Heights are in mm from the reducer's output face, angles from +x. This piece closes the carrier at the input end and holds three cranks' upper bearings.

- It sits on three posts at 97. They have M20 threads, 41 deep, on a 292 circle at −30, 90 and 210° and 30° either side. Dowels of 10 stand 20 proud at radius 121 (−30, 210°) and 119 (90°).
- Main bearing inner ring, 360 bore, at 97 to 133; a 4.5 spacer above it must be clamped down.
- Taper cups, 62 × 17, backs at 120.75, on a 270 circle at −90, 30 and 150°; each pushes up with 13 kN through a 1 mm shim.
- Centre bearing, 160 × 200 × 20, at 131 to 151; only its outer ring, 189 inside, may touch.
- Gears sweep above 152.5.

It passes 12,250 N m to the posts and takes 130 kN of bearing thrust. Yearly need: 400.

All the seats fit in one ring 54 mm high, its top at 151 mm, 1.5 mm under the gears. It is machined from a forged ring of 42CrMo4, quenched and tempered, then dowelled and ground together with its carrier so that the crank bores line up.

A 360 mm spigot carries the main bearing. Above it, a 380 mm lip presses on the spacer.

The crank bores run straight through at 62 mm. A circlip groove holds each shim and cup; its shoulder of π/4 × (65² − 62²) = 299 mm² sees 13,000 / 299 = 43 MPa. The cups can then be set from above.

Nine counterbores, 32 mm wide and 30 mm deep, sink the M20 heads below the gears and leave 24 mm under each head. The centre seat has a 1.5 mm relief inside 189 mm, so its shoulder meets the outer ring only. The wall between that seat and the crank bores is 4 mm below the chamfers.

The model, in build123d:

```python
"""Holding flange."""

import math
from build123d import *

ON_Z = (Align.CENTER, Align.CENTER, Align.MIN)
LEAD = 1  # lead-in chamfer of the large seats, and of edges that a hand meets
BREAK = 0.5  # lead-in chamfer of small bores and pieces
MODULE = 2
SUN_TEETH = 83
PLANET_TEETH = 52
CRANKS = 3
CRANK_R = MODULE * (SUN_TEETH + PLANET_TEETH) / 2
CRANK_ANGLE = -90  # the first crank; the posts stand half way between the cranks
POST_ANGLE = CRANK_ANGLE + 180 / CRANKS
MAIN_BORE = 360
MAIN_INNER_W = 36
MAIN_SPIGOT_D = MAIN_BORE + 0.04  # m6
RIM_H = 18  # the carrier's rim, under the lower main bearing
ROOM_H = 43  # the room of the two discs
ROOM_Z0 = RIM_H + MAIN_INNER_W
ROOM_Z1 = ROOM_Z0 + ROOM_H
FLANGE_D = 380
FLANGE_H = 54
FLANGE_FLAT_D = 344
FLANGE_CONE_H = 2
FLANGE_BORE = 170
FLANGE_Z1 = ROOM_Z1 + FLANGE_H
SCREW_PCD = 292
SCREW_ANGLES = (-30, 0, 30)  # about each post
SCREW_HOLE = 22
SCREW_CBORE_D, SCREW_CBORE_H = 32, 30
DOWEL_PCD = 242
DOWEL_INSET = (0, 2, 0)  # one stands further in, so that the flange fits only as it was finished on its carrier
DOWEL_D = 10
SPACER_T = 4.5
LIP_Z = ROOM_Z1 + MAIN_INNER_W + SPACER_T
CENTRE_OD = 200
CENTRE_W = 20
CENTRE_OUTER_D = 189
CENTRE_RELIEF_H = 1.5  # the seat's shoulder touches the outer ring only
CENTRE_SEAT_D = CENTRE_OD - 0.04  # N7
CENTRE_Z = FLANGE_Z1 - CENTRE_W
TAPER_OD = 62
TAPER_T = 21.25
WASHER_T = 2.5
CONE_HIGH_Z = ROOM_Z1 + WASHER_T
CUP_HIGH_Z = CONE_HIGH_Z + TAPER_T
SHIM_T = 1
RING_T, RING_GROOVE, RING_SLOT = 2, 65, 2.15
RING_Z = CUP_HIGH_Z + SHIM_T


def polar(radius, angle):
    return radius * math.cos(math.radians(angle)), radius * math.sin(math.radians(angle))


def pattern(radius, count, start=0, within=(0,)):
    """Places on a circle: count groups from the angle start, each with the angles within."""
    return [polar(radius, start + 360 * k / count + a) for k in range(count) for a in within]


CRANK_AT = pattern(CRANK_R, CRANKS, CRANK_ANGLE)
SCREW_AT = pattern(SCREW_PCD / 2, CRANKS, POST_ANGLE, SCREW_ANGLES)
DOWEL_AT = [polar(DOWEL_PCD / 2 - inset, POST_ANGLE + 360 * k / CRANKS) for k, inset in enumerate(DOWEL_INSET)]


def at_height(places, z):
    return [(x, y, z) for x, y in places]


def half_section(*corners):
    """A half section for revolving about z, from corners (diameter, z) or (diameter, z, chamfer)."""
    with BuildSketch() as section:
        Polygon(*[(d / 2, z) for d, z, *_ in corners], align=None)
        for d, z, *size in corners:
            if size:
                chamfer(section.vertices().sort_by_distance((d / 2, z, 0))[0], size[0])
    return Plane.XZ * section.sketch


def through_hole(d, height, mouth):
    """The room of a hole from z = 0 to height, chamfered at both ends."""
    with BuildPart() as room:
        revolve(half_section((0, 0), (d + 2 * mouth, 0), (d, mouth), (d, height - mouth), (d + 2 * mouth, height), (0, height)), Axis.Z)
    return room.part


relief = CENTRE_Z - CENTRE_RELIEF_H
with BuildPart() as flange:
    revolve(half_section(
        (FLANGE_BORE, ROOM_Z1, LEAD), (MAIN_SPIGOT_D, ROOM_Z1, LEAD), (MAIN_SPIGOT_D, LIP_Z), (FLANGE_D, LIP_Z),
        (FLANGE_D, FLANGE_Z1 - FLANGE_CONE_H, BREAK), (FLANGE_FLAT_D, FLANGE_Z1), (CENTRE_SEAT_D, FLANGE_Z1, LEAD), (CENTRE_SEAT_D, CENTRE_Z),
        (CENTRE_OUTER_D, CENTRE_Z), (CENTRE_OUTER_D, relief), (FLANGE_BORE, relief)), Axis.Z)
    with Locations(*at_height(CRANK_AT, ROOM_Z1)):  # cup seats, 62 JS6
        add(through_hole(TAPER_OD, FLANGE_H, LEAD), mode=Mode.SUBTRACT)
    with Locations(*at_height(CRANK_AT, RING_Z + RING_T - RING_SLOT)):  # DIN 472 grooves
        Cylinder(RING_GROOVE / 2, RING_SLOT, align=ON_Z, mode=Mode.SUBTRACT)
    with Locations(*at_height(SCREW_AT, FLANGE_Z1)):
        CounterBoreHole(SCREW_HOLE / 2, SCREW_CBORE_D / 2, SCREW_CBORE_H)
        CounterSinkHole(SCREW_CBORE_D / 2, SCREW_CBORE_D / 2 + LEAD, SCREW_CBORE_H, 90)
    with Locations(*at_height(DOWEL_AT, ROOM_Z1)):  # 10 H7
        add(through_hole(DOWEL_D, FLANGE_H, BREAK), mode=Mode.SUBTRACT)

result = flange.part
```
